- Hangs a rod antenna (25 g, 197 mm long) under a drone's carbon arm tube.
- Tube: 45 mm outside. It must not be drilled for this, and the band must neither turn nor creep along it.
- Antenna: its flat lug and a 2 mm rubber washer, squeezed to 1.6 mm, are 6 mm thick together. An M3 screw goes through both, square to the tube, 31 mm below the tube's axis. The lug is 10 mm square, with the screw in its middle; right under it the antenna is round and 13 mm thick, so the band may reach no lower than 5 mm below the screw.
- The antenna's lead leaves the tube by a 4 mm hole, 22 mm along from the antenna's middle, which must stay open.
- Vibration from the rotor; spray and rain.
- Quantity: 4,000 a year.

One screw should do both jobs: clamp the tube and hold the antenna. The band is therefore an open ring with two ears, and the antenna's lug sits between them. The rubber washer beside the lug gives way, so the ears can still close and grip the tube.

The ring has a 2 mm wall, thin enough to draw in when the screw is tightened. The ears are 5 mm thick with a 6 mm gap. One has a 3.4 mm hole and the other an M3 thread, so no nut is needed. Rounded corners of 2.5 mm join ears and ring, where the band bends.

At 12 mm wide it stops well short of the lead's hole. It is milled from 6061-T6, which gives a true 45 mm bore, then cross-drilled and anodised with the thread masked.

CAD program (CadQuery, mm):

```python
"""Antenna band."""

import cadquery as cq

CLEAR = {3: 3.4, 4: 4.5, 5: 5.5, 6: 6.6, 8: 8.1}
TUBE_D = 45
BAND_W = 12
BAND_SCREW_Z = -31

lug_height = 5 - BAND_SCREW_Z
lug = (
    cq.Workplane("XY")
    .box(BAND_W, 16, lug_height)
    .translate((0, 0, -lug_height / 2))
    .edges("|X and <Z")
    .fillet(2)
)

band = (
    cq.Workplane("YZ")
    .circle(TUBE_D / 2 + 2)
    .extrude(BAND_W / 2, both=True)
    .union(lug)
    .edges("|X")
    .edges(cq.selectors.BoxSelector((-7, -9, -25), (7, 9, -20)))
    .fillet(2.5)
)

tube = cq.Workplane("YZ").circle(TUBE_D / 2).extrude(BAND_W, both=True)
slot = cq.Workplane("XY", origin=(0, 0, BAND_SCREW_Z)).box(2 * BAND_W, 6, -2 * BAND_SCREW_Z)
band = band.cut(tube).cut(slot)

clearance_hole = cq.Workplane("XZ", origin=(0, -8, BAND_SCREW_Z)).circle(CLEAR[3] / 2).extrude(-6)
tapped_hole = cq.Workplane("XZ", origin=(0, 8, BAND_SCREW_Z)).circle(3 / 2).extrude(6)

result = band.cut(clearance_hole).cut(tapped_hole)
```
